One side of a filling machine's cross beam rests on this column, which also leads the head's cables down into the console. Measure x outwards from the console's side, y rearwards from the beam's middle and z from the bench. The beam's underside is at z 535 and its end at x 23.5, with M4 threads at y ±43, z 544, 560 and 578; a cover lies at z 597. A 6 mm dowel at (8, −43) must locate the beam. The console offers M5 threads at y −31 and 42, z 64 and 168, and 6 mm dowels standing 5.5 proud at (−43, 80) and (43, 195). Its 44 × 60 cable opening is centred at y 5, z 116. A cable duct stands behind at y 51, open 17 × 90 at x 14.25, z 265, with M4 screws at x 16, z 340 and 440. Beam and head weigh 26 kg; sideways force is 83 N. Yearly need: 120.

Cables must pass inside while the column stays stiff sideways, which suits a hollow extrusion in 6063-T6. The section is 32 × 102 mm, with an 18.5 × 59 mm room for the leads. It is sawn to run from z 36 to 597. Taken as a free cantilever above the top bolts, it gives 83 × 367³ / (3 × 70 000 × 212 000) ≈ 0.09 mm.

Above z 535 the inner part is milled away. The beam sits on that step, and the remaining 8.5 mm upstand is screwed against its end.

The four M5 bolts pass through the solid metal in front of and behind the room, with heads sunk 6 mm. A 1.5 mm recess in the inner face leaves two strips, 14 mm wide, to bear on the console. The dowel holes fix height and squareness, so the bolts only clamp. Two openings, one in the inner wall and one at the back, let the cables through.

CAD program (build123d, mm):

```python
"""Right column."""

from build123d import *

UP = (0, 0, 1)
BACK = (0, 1, 0)
PITCH = {2.5: 0.45, 3: 0.5, 4: 0.7, 5: 0.8, 6: 1, 8: 1.25}
CLEARANCE = {3: 3.4, 4: 4.5, 5: 5.5, 6: 6.6}
HEAD_ROOM = {3: 6.5, 4: 8, 5: 9.5, 6: 11}
LEAD_IN, SUNK = 0.5, 6  # chamfer of a seat, depth of a counterbore
POINT = 0.3  # height of a 118 degree drill's point, in diameters
REAM_STOCK, REAM_ROOM = 0.2, 0.5  # what a drill leaves for the reamer, and how much deeper it goes
DOWEL_D, DOWEL_SEAT, DOWEL_L, DOWEL_IN = 6, 5.97, 16, 9  # ISO 2338: pressed so far into its seat, and a slip fit in the other piece
DOWEL_HOLE = DOWEL_L - DOWEL_IN + 1
EDGE_BREAK = 0.3  # on all cut edges that a hand meets; those of milled pieces are chamfered on the machine and drawn sharp


def yz(pattern, x):
    return [(x, a, b) for a, b in pattern]


CONSOLE_W = 430
SHELL_LOW = 36
SHELL_X = CONSOLE_W / 2
COVER_WEB = 3
COVER_TOP = 65
X_AXIS = dict(length=477, motor=-207, idler=205.5, rail=400, rail_at=0, holes=7, first=-120, last=120, now=-120, block=231.75)
X_BEAM_Z = 535
END_BLOCK_PORT = 43
END_BLOCK_ZS = (25, 43)
BEAM_END_Z = 9
COLUMN_W, COLUMN_D, COLUMN_WALL, COLUMN_ROOM = 32, 102, 5, (-24, 35)
COLUMN_GROOVE, COLUMN_RECESS = (29, 33), 37
UPSTAND = X_AXIS["length"] / 2 - SHELL_X
COLUMN_TOP = X_BEAM_Z + COVER_TOP - COVER_WEB
COLUMN_BOLTS = [(y, z) for y in (-31, 42) for z in (64, 168)]
COLUMN_DOWELS, STEP_DOWEL = [(-43, 80), (43, 195)], (8, -43)  # into the side frame, and under the X beam
COLUMN_SCREWS = [(s * END_BLOCK_PORT, X_BEAM_Z + z) for s in (-1, 1) for z in (BEAM_END_Z, *END_BLOCK_ZS)]
CABLE_PORT = (5, 116)
CABLE_PORT_W = 44
CABLE_PORT_H = 60
PORT_R = 8
DUCT_SCREW_ZS, DUCT_SLOT_Z, DUCT_SLOT_W, DUCT_SLOT_H = (340, 440), 265, 17, 90
DUCT_CABLE_X = SHELL_X + 14.25


def facing(spot, way):
    return Location(Plane(spot, z_dir=way))


def turned(outline):
    """A solid about z from its (radius, z) outline."""
    with BuildPart() as solid:
        with BuildSketch(Plane.XZ):
            Polygon(*outline, align=None)
        revolve(axis=Axis.Z)
    return solid.part


def slab(x0, x1, y0, y1, z0, z1, mode=Mode.ADD):
    with Locations(((x0 + x1) / 2, (y0 + y1) / 2, (z0 + z1) / 2)):
        Box(abs(x1 - x0), abs(y1 - y0), abs(z1 - z0), mode=mode)


def across(y):
    """A sketch plane with x to the right and z upward, at y; it faces the front."""
    return Plane.XZ.offset(-y)


def cut_hole(spots, way, outline, **sizes):
    """Sinks a hole of this (radius, -depth) outline at each spot of a face that looks along way. The sizes name its tools."""
    cutter = turned(outline)
    with Locations(*[facing(spot, way) for spot in spots]):
        add(cutter, mode=Mode.SUBTRACT)


def drill(spots, way, d, depth, through=True):
    cut_hole(spots, way, [(0, 0), (d / 2, 0), (d / 2, -depth), (0, -depth - (0 if through else POINT * d))], kind="drill", d=d, depth=depth, through=through)


def tap(spots, way, d, depth, through=False, pitch=None, bored=False):
    """A thread; a blind one is drilled two pitches deeper, unless its core is there already."""
    pitch = pitch or PITCH[d]
    core, deep = d - pitch, depth + 2 * pitch
    end = [(0, -depth)] if through or bored else [(core / 2, -depth), (core / 2, -deep), (0, -deep - POINT * core)]
    cut_hole(spots, way, [(0, 0), (d / 2, 0), (d / 2, -depth), *end], kind="tap", d=d, depth=depth, through=through, pitch=pitch, bored=bored)


def ream(spots, way, d, depth, through=False, bored=False, lead_in=LEAD_IN):
    """An H7 hole; a blind one is drilled a little deeper, unless its core is there already."""
    r, core = d / 2, round(d - REAM_STOCK, 1)
    mouth, sink = ([(r + lead_in, 0), (r, -lead_in)], {"sink": d + 2 * lead_in}) if lead_in else ([(r, 0)], {})
    end = [(0, -depth)] if through or bored else [(core / 2, -depth), (core / 2, -depth - REAM_ROOM), (0, -depth - REAM_ROOM - POINT * core)]
    cut_hole(spots, way, [(0, 0), *mouth, (r, -depth), *end], kind="ream", d=d, depth=depth, through=through, core=core, bored=bored, **sink)


def recess(spots, way, d, depth, through=False):
    cut_hole(spots, way, [(0, 0), (d / 2, 0), (d / 2, -depth), (0, -depth)], kind="recess", d=d, depth=depth, through=through)


def counterbore(spots, way, screw, sunk, depth):
    drill(spots, way, CLEARANCE[screw], depth)
    recess(spots, way, HEAD_ROOM[screw], sunk)


def break_edges(edges):
    """Cut edges of sheet and extrusions that a hand meets; they are brushed after the laser or the saw."""
    chamfer(edges, EDGE_BREAK)


def column_section():
    """Outline and hollow of the right column, from the shell's side outward."""
    half, (g0, g1), (y0, y1), e = COLUMN_D / 2, COLUMN_GROOVE, COLUMN_ROOM, EDGE_BREAK
    outline = [(0, e - half), (e, -half), (COLUMN_W - 1, -half), (COLUMN_W, 1 - half), (COLUMN_W, g0), (COLUMN_W - 1.5, g0 + 1), (COLUMN_W - 1.5, g1 - 1), (COLUMN_W, g1), (COLUMN_W, half - 1), (COLUMN_W - 1, half),
               (e, half), (0, half - e), (0, COLUMN_RECESS + e), (e, COLUMN_RECESS), (1.5, COLUMN_RECESS), (1.5, -COLUMN_RECESS), (e, -COLUMN_RECESS), (0, -COLUMN_RECESS - e)]
    return outline, [(COLUMN_WALL, y0), (UPSTAND, y0), (UPSTAND, y1), (COLUMN_WALL, y1)]


def column(side):
    """Origin: on the bench, under the middle of the face that lies on the shell."""
    outline, room = ([(side * x, y) for x, y in points] for points in column_section())
    way = (side, 0, 0)
    with BuildPart() as post:
        with BuildSketch(Plane.XY.offset(SHELL_LOW)):
            Polygon(*outline[::side], align=None)
            Polygon(*room[::side], align=None, mode=Mode.SUBTRACT)
        extrude(amount=COLUMN_TOP - SHELL_LOW)
        slab(0, side * UPSTAND, -COLUMN_D, COLUMN_D, X_BEAM_Z, COLUMN_TOP, Mode.SUBTRACT)
        upstand = post.faces().filter_by(Axis.X).sort_by_distance((0, 0, COLUMN_TOP))[0]
        break_edges(post.edges().group_by(Axis.Z)[0] + upstand.edges().filter_by(Axis.Z))
        with BuildSketch(Plane.YZ):
            with Locations(CABLE_PORT):
                RectangleRounded(CABLE_PORT_W, CABLE_PORT_H, PORT_R)
        extrude(amount=side * (COLUMN_WALL + 1), mode=Mode.SUBTRACT)
        counterbore(yz(COLUMN_BOLTS, side * COLUMN_W), way, 5, SUNK, COLUMN_W)
        drill(yz(COLUMN_SCREWS, side * COLUMN_W), way, CLEARANCE[4], COLUMN_W - UPSTAND)
        ream(yz(COLUMN_DOWELS, 0), (-side, 0, 0), DOWEL_D, DOWEL_HOLE)
        ream([(side * STEP_DOWEL[0], STEP_DOWEL[1], X_BEAM_Z)], UP, DOWEL_SEAT, DOWEL_IN + 1)
    return post.part


with BuildPart() as post:
    add(column(1))
    with BuildSketch(across(COLUMN_D / 2)):
        with Locations((DUCT_CABLE_X - SHELL_X, DUCT_SLOT_Z)):
            SlotOverall(DUCT_SLOT_H, DUCT_SLOT_W, rotation=90)
    extrude(amount=COLUMN_D / 2 - COLUMN_ROOM[1], mode=Mode.SUBTRACT)
    tap([(COLUMN_W / 2, COLUMN_D / 2, z) for z in DUCT_SCREW_ZS], BACK, 4, 9)

result = post.part
```
